- Purpose: holds down the inner edge of a cart's steel cover, where no screw may show. Two to a cover, two covers to a cart.
- Datum: the cover's underside, and the back of the wall that its inner edge meets.
- A ledge runs along that wall, 25 mm wide and 6 mm thick, its top level with the cover's underside.
- The cover is 6 mm plate. With its outer screws out, it can slide up to 20 mm away from the wall before it is lifted.
- Free room: 70 mm down and 70 mm out from the wall. Further out, a rocking beam leaves 35 mm down.
- Load: if the cover is slung askew, one hook may carry all of its 89 kg.
- The cover is dropped in by crane, so the hook must find the ledge by itself.
- 120 a year.

A hook welded under the cover can use the sliding movement and needs no loose parts. It is laser-cut from 12 mm S235, with its whole profile in the plate's plane.

The tongue reaches 14 mm under the ledge, so the cover comes free within the 20 mm of slide. Slid out that far, the hook's back end is 77 mm from the wall, and at 22 mm deep it passes 13 mm above the beam. The jaw is 8 mm high for the 6 mm ledge, and its tip is cut back 4 mm over a length of 5 mm to lead in. The heel stops 4 mm short of the ledge's edge.

The jaw needs that height: a 6 mm flat may be rolled 0.5 mm over, and paint on four faces adds some 0.3 mm, so a 6.5 mm jaw could be 0.3 mm too low to go on. At 8 mm, 1.2 mm is still free in the worst case, and the tongue is 14 mm deep.

With 0.87 kN at the far end of the flat jaw, 13 mm from the root, the 14 x 12 mm tongue bends at 29 MPa. Behind it, 28 mm of top edge is left for the weld.

The part in OpenSCAD (millimetres):

```openscad
// Cover hook. Reaches under the ledge and keeps the cover's inner edge down

$fn = 96;

LEDGE_W = 25;
LEDGE_T = 6;
HOOK_T = 12;
HOOK_GRIP = 14;

tip = LEDGE_W - HOOK_GRIP;
heel = LEDGE_W + 4;
jaw = -LEDGE_T - 2;  // room for a thick flat and paint

linear_extrude(height = HOOK_T)
    polygon([
        [tip, -22],
        [heel + 28, -22],
        [heel + 28, 0],
        [heel, 0],
        [heel, jaw],
        [tip + 5, jaw],
        [tip, jaw - 4]
    ]);
```
